The lower knife of an overlocker moves 2.5 mm sideways to set the cutting width. Design the slide that carries it.

The datum is the upper of two fixed 4 mm pins, which stick out 13 mm to the right from a bracket's face. The second pin is 26.5 mm below. A 4 mm thumb screw passes 18 mm below the datum; its head bears on the slide's right face. Round that screw a spring of 6.6 mm outside diameter pushes the slide to the right with 18 to 36 N. At the widest cut it needs 11.5 mm between bracket and slide.

The knife lies on the right face, 16 mm from the bracket at the widest cut, with M3 screws 5.5 mm above and below the datum. Cutting pushes it down with 30 N, up to 18 mm behind the pins, and the upper knife presses it left with 12.6 N. The needle plate's underside is 13.5 mm above the datum. Lint; 60,000 a year.

Two pins that both fitted closely would bind with any error in their spacing. So the upper one runs in an eye reamed to 4.03 mm and takes the 30 N. The lower one runs in a slot 4.1 mm wide and 4.8 mm high, which only stops the slide from turning. Its share is 30 × 18 / 26.5 = 20 N.

The slide is sintered steel, pressed along the pins, so the plate, hubs and slot come from the tool. Only the eye and the knife's threads are cut afterwards.

A plate 4.5 mm thick gives the M3 screws 4.5 mm of thread. Behind it two hubs, 9 mm long, lengthen the guide: at the widest cut the pins still reach 10.5 mm into the slide. Between the hubs the plate's back stands 11.5 mm from the bracket and seats the spring. The thumb screw passes a 4.3 mm hole.

The slide is 7.8 mm wide, which leaves about 1.9 mm beside each pin. Its top is 9 mm above the datum, under the needle plate.

The model, in CadQuery:

```python
"""Knife slide. Carries the lower knife on two pins, in a reamed eye and a slot; a spring holds it against the head of the width screw.

Drawn at the widest cut, where it stands in the machine. Here x runs to the rear, y up and z to the right;
these are the machine's y, z and x, after which SLIDE_Y and SLIDE_X are named.
The datum, the upper pin's axis, is at x = 22, y = 96; the bracket's face is at z = 62."""

import cadquery as cq

RUN = 0.03
WIDTH_TRAVEL = 2.5
SLIDE_Y = 22
SLIDE_X = (62, 62 + WIDTH_TRAVEL, 73.5, 78)
KNIFE_SCREWS, SLIDE_PINS, WIDTH_SCREW = [(SLIDE_Y, 101.5), (SLIDE_Y, 90.5)], [(SLIDE_Y, 96), (SLIDE_Y, 69.5)], (SLIDE_Y, 78)

_, hubs, web, face = SLIDE_X
low, high = SLIDE_PINS[1][1] - 4.5, KNIFE_SCREWS[0][1] + 3.5

plate = (
    cq.Workplane("XY", origin=(SLIDE_Y, (low + high) / 2, web))
    .rect(2 * 3.9, high - low)
    .extrude(face - web)
    .edges("|Z")
    .fillet(2)
)
bosses = (
    cq.Workplane("XY", origin=(0, 0, hubs))
    .pushPoints(SLIDE_PINS)
    .rect(2 * 3.9, 2 * 3.9)
    .extrude(web - hubs)
    .edges("|Z")
    .fillet(2.5)
)
slot = (
    cq.Workplane("XY", origin=(*SLIDE_PINS[1], hubs))
    .rect(2 * 2.05, 2 * 2.4)
    .extrude(face - hubs)
    .edges("|Z")
    .fillet(1.8)
)

slide = (
    plate.union(bosses)
    .copyWorkplane(cq.Workplane("XY", origin=(0, 0, face)))
    .pushPoints(SLIDE_PINS[:1])
    .hole(4 + RUN)
    .pushPoints(KNIFE_SCREWS)
    .hole(3)
    .pushPoints([WIDTH_SCREW])
    .hole(4.3)
    .cut(slot)
)

result = slide
```
